- One of four corner posts that join a floor scrubber's floor plate to its upper frame, which carries the water tanks.
- Heights are from the underside of the 8 mm steel floor plate, where the post starts.
- Shelf rails and ties meet it at 225.5 mm, top rails at 684.5 mm, and on the front pair a cross tie at 664.5 mm. All are 25 mm high and welded on.
- A plastic side panel lies flat on the outer face, held by M5 screws at 57 and 427 mm. It comes off for service.
- Room across the machine: 30 mm, between tank and panel.
- Load at shelf height: 600 N down, and 130 N lengthwise in a hard stop.
- Damp air and splashes. Yearly need: 1,200.

With 30 mm between tank and panel, a 25 mm square tube fits and gives the panel a flat face to lie on. It also matches the height of the rails that are welded to it.

The tube is S235 with a 2.5 mm wall, sawn square to 697 mm. That brings its top level with the top rails' upper faces (684.5 + 12.5). In a hard stop the moment at the floor plate is 130 N × 217 mm = 28 N m. With a section modulus of about 1,500 mm³ that is 19 MPa, and the 600 N adds 3 MPa.

A 2.5 mm wall gives an M5 screw only three turns, too few for a panel that comes off often. The outer face is therefore drilled 7 mm at 57 and 427 mm for rivet nuts, through the near wall only. The post is powder coated after welding.

CAD program (build123d, mm):

```python
"""Post."""

from build123d import *

UP = (0, 0, 1)
WALL = 3
SLOT_Z = (274, 326)


def facing(at, way):
    """A place whose z points along way: the seat of a screw head, or the mouth of a hole."""
    way = Vector(way).normalized()
    across = Vector(0, 1, 0) if abs(way.X) > 0.9 else Vector(1, 0, 0)
    return Plane(at, x_dir=across - way * across.dot(way), z_dir=way).location


def outline(*corners):
    """A sketch through corners (u, v), or (u, v, radius) where they are rounded."""
    points = [c[:2] for c in corners]
    turn = sum(a[0] * b[1] - a[1] * b[0] for a, b in zip(points, points[1:] + points[:1]))
    with BuildSketch() as sketch:
        Polygon(*(points if turn > 0 else points[::-1]), align=None)
        for u, v, *radius in corners:
            if radius and radius[0] > 0:
                fillet(sketch.vertices().sort_by_distance((u, v, 0))[0], radius[0])
    return sketch.sketch


def drill(places, d, depth, above=1):
    """Holes in the part that is being built, from each place along its -z."""
    with Locations(*[place * Pos(0, 0, above) for place in places]):
        Cylinder(d / 2, depth + above, align=(Align.CENTER, Align.CENTER, Align.MAX), mode=Mode.SUBTRACT)


SIDE_SCREW_Z = (320, 690)
RIVET_NUT = (5, 7, 12)  # thread, body, length


def block(width, length, z0, z1, at=(0, 0), r=0, mode=Mode.ADD):
    corners = [(at[0] + a * width / 2, at[1] + b * length / 2, r) for a, b in ((1, 1), (-1, 1), (-1, -1), (1, -1))]
    extrude(Plane.XY.offset(z0) * outline(*corners), z1 - z0, dir=UP, mode=mode)


FLOOR_T = 8
FLOOR_TOP = SLOT_Z[0] - WALL
FLOOR_Z = FLOOR_TOP - FLOOR_T
TUBE, TUBE_WALL, TUBE_R = 25, 2.5, 3
POST_TOP = 960


def square_tube(length):
    block(TUBE, TUBE, 0, length, r=TUBE_R)
    block(TUBE - 2 * TUBE_WALL, TUBE - 2 * TUBE_WALL, 0, length, r=TUBE_R - TUBE_WALL, mode=Mode.SUBTRACT)


def tube_holes(places, d, through=False):
    drill(places, d, TUBE if through else TUBE_WALL + 1)


def on_tube(face, along):
    """A place on one of a tube's faces, which looks along x or y."""
    return facing((face[0] * TUBE / 2, face[1] * TUBE / 2, along), (*face, 0))


with BuildPart() as part:
    square_tube(POST_TOP - FLOOR_Z)
    tube_holes([on_tube((1, 0), z - FLOOR_Z) for z in SIDE_SCREW_Z], RIVET_NUT[1])

result = part.part
```
